- A 330 kg machine head swings up 60° about two hinge pins at its rear edge. This part ties one pin to the head's steel plate.
- Datum: the pin's axis. Distances run forward, up and outward from the head's middle.
- Pin: 20.04 mm across, held fast over 45 mm, from 342 to 387 mm outward. Beyond that it turns in a fixed block that begins at 388.
- Head plate: top face 7 mm above the axis, rear edge 30 mm ahead of it.
- Under the plate is a lock lug. Its two M10 screws come from above, 363 mm outward, 61 and 89 mm ahead of the axis, and may clamp this part too.
- Pull on the pin: 1.7 kN downward as lifting starts.
- Room: 337 to 388 mm outward, 25 mm above the axis to stay flush with the deck. A fixed bar stands 27 mm behind the axis.
- 40 a year.

The pin lies behind the plate and lower than its top, so the ear lies on the plate as a flat arm and drops behind its edge into an eye.

The arm is 49 mm wide, which fills the room and holds the whole 45 mm of pressed pin. It is 18 mm thick, up to the deck's level. At the plate's edge, 1.7 kN × 30 mm = 51 N m gives 51,000 / (49 × 18² / 6) = 19 MPa, low for S355.

- The eye's rear is round about the pin, with a radius of 25 mm. It keeps 2 mm from the fixed bar through the whole swing.
- Its front stays 7 mm behind the plate's edge.
- The arm runs forward over the lock lug, so the lug's two M10 screws clamp it as well. Two M8 screws nearer the edge hold it down close to the load.
- All heads are sunk.

It is milled from flat bar, and the bore is reamed to 20 mm for the press fit. Paint covers the outside.

CAD program (FreeCAD, mm):

```python
"""Hinge ear.

The origin lies in the plane of the head plate's top face, 7 mm above the pin's axis and midway across the ear.
X runs to the right, Y to the rear and Z up.
"""

import math

import FreeCAD as App
import Part
from FreeCAD import Vector

UP = Vector(0, 0, 1)
RIGHT = Vector(1, 0, 0)
CLEARANCE = {8: 9, 10: 11}
CAP_HEAD = {8: 13, 10: 16}  # across


def pm(half, centre=0):
    """Two places, half to each side of centre."""
    return centre - half, centre + half


HEAD_Z = 1000
HEAD_FLOOR = 1040
HEAD_TOP = 1058
HEAD_AXIS = (0, 490, 1033)
COLUMN_Y = -415
EAR_X = 363
LOCK_Y = (COLUMN_Y, -COLUMN_Y)  # the front and rear locks
# size, grip, and where the heads bear
EAR_SCREWS = (8, 9, [Vector(x, 448, HEAD_FLOOR + 9) for x in pm(13, EAR_X)])
LUG_SCREWS = (10, 47, [Vector(EAR_X, y, HEAD_Z + 47) for y in pm(14, LOCK_Y[1])])  # these clamp the hinge ears too


def clear(joint, sink):
    """Clearance holes, counterbored over the heads."""
    m, grip, points = joint
    holes = []
    for p in points:
        holes.append(Part.makeCylinder(CLEARANCE[m] / 2, grip, p - UP * grip))
        holes.append(Part.makeCylinder((CAP_HEAD[m] + 1) / 2, sink, p))
    return holes


def make_hinge_ear():
    front, (y, z) = LOCK_Y[1] - 32, HEAD_AXIS[1:]
    left, right = pm(24.5, EAR_X)

    def at(v, w):
        return Vector(left, v, w)

    def line(a, b):
        return Part.makeLine(a, b)

    def arc(a, b, c):
        return Part.Arc(a, b, c).toShape()

    k = math.sqrt(0.5)
    inner = (y - 23 - 6.5, HEAD_FLOOR - 6.5)  # centre of the 6.5 mm corner
    lower = (y, z - 25 + 23)  # centre of the 23 mm corner
    profile = Part.Wire([
        line(at(front, HEAD_FLOOR), at(inner[0], HEAD_FLOOR)),
        arc(at(inner[0], HEAD_FLOOR), at(inner[0] + 6.5 * k, inner[1] + 6.5 * k), at(y - 23, inner[1])),
        line(at(y - 23, inner[1]), at(y - 23, lower[1])),
        arc(at(y - 23, lower[1]), at(lower[0] - 23 * k, lower[1] - 23 * k), at(y, z - 25)),
        arc(at(y, z - 25), at(y + 25, z), at(y, HEAD_TOP)),
        line(at(y, HEAD_TOP), at(front, HEAD_TOP)),
        line(at(front, HEAD_TOP), at(front, HEAD_FLOOR)),
    ])
    ear = Part.Face(profile).extrude(RIGHT * (right - left))

    bore = Part.makeCylinder(20 / 2, right - left + 2, Vector(left - 1, y, z), RIGHT)
    for hole in [bore] + clear(EAR_SCREWS, sink=11) + clear(LUG_SCREWS, sink=11):
        ear = ear.cut(hole)

    # dimensioned in the machine's coordinates, with its own origin at this point
    return ear.translated(Vector(-EAR_X, -y, -HEAD_FLOOR))


result = make_hinge_ear()
Part.show(result)
```
